Ten flat-backed magnets, 17 x 3.8 x 25 mm, must be carried round a motor shaft and their flux led from one to the next. Their crowns lie on 69.6 mm, and they start level with a 49 mm collar on the shaft. The shaft's seat beyond the collar is 46.05 mm across, with a 5 mm key that stands 2 mm proud. A fixed plate begins 28.5 mm from the collar. The rotor turns at up to 4,800 rpm and passes on 6.6 N m at peak; a thin band wound round the magnets holds them against flying out. Yearly need: 2,000.

Flux has to pass from magnet to magnet, so this is a solid ring of S355, turned from tube. Its 46 mm bore is 0.05 mm smaller than the shaft, for a shrink fit, and a broached keyway backs that up.

Each magnet gets a milled pocket 17.1 mm wide, with its floor at radius 30.9 mm. Ribs about 1 mm high remain between the pockets. They space the magnets and take the side force, about 21 N each at peak, so the glue doesn't carry it alone. A stop 5 mm wide stands at each pocket's rear end, which makes the ring 27 mm long and sets the magnets level with the collar.

The keyway lies under the middle of one magnet. There the returning flux parts to both sides, so the 5.6 mm of steel left above it is enough.

CAD program (CadQuery, mm):

```python
"""Rotor yoke."""

import cadquery as cq

LEAD_IN = 0.5
SHEET_T, SHEETS = 0.5, 50
STACK = SHEETS * SHEET_T
YOKE_BORE = 46
KEY_W = 5
KEY_IN_HUB = 2.3
POLES = 10
MAGNET_W, MAGNET_T, MAGNET_D = 17, 3.8, 69.6
YOKE_D, MAGNET_PLAY, GLUE = 66, 0.1, 0.1  # each magnet lies in a pocket of the yoke, between two ribs
STOP_W, STOP_L = 5, 2  # and against a stop at the pocket's rear end
POCKET_FLOOR = MAGNET_D / 2 - MAGNET_T - GLUE
YOKE_L = STACK + STOP_L


yoke = (
    cq.Workplane("XY")
    .circle(YOKE_D / 2)
    .circle(YOKE_BORE / 2)
    .extrude(YOKE_L)
    .edges(cq.selectors.RadiusNthSelector(0))
    .chamfer(LEAD_IN)
)

stop = cq.Workplane("XY", origin=(POCKET_FLOOR, 0, STACK)).box(MAGNET_T, STOP_W, STOP_L, centered=(False, True, False))
pocket = (
    cq.Workplane("XY", origin=(POCKET_FLOOR, 0, 0))
    .box(MAGNET_T, MAGNET_W + MAGNET_PLAY, YOKE_L, centered=(False, True, False))
    .cut(stop)
)
for a in range(0, 360, 360 // POLES):
    yoke = yoke.cut(pocket.rotate((0, 0, 0), (0, 0, 1), a))

keyway = cq.Workplane("XY").box(YOKE_BORE / 2 + KEY_IN_HUB, KEY_W, YOKE_L, centered=(False, True, False))
yoke = yoke.cut(keyway)

result = yoke
```
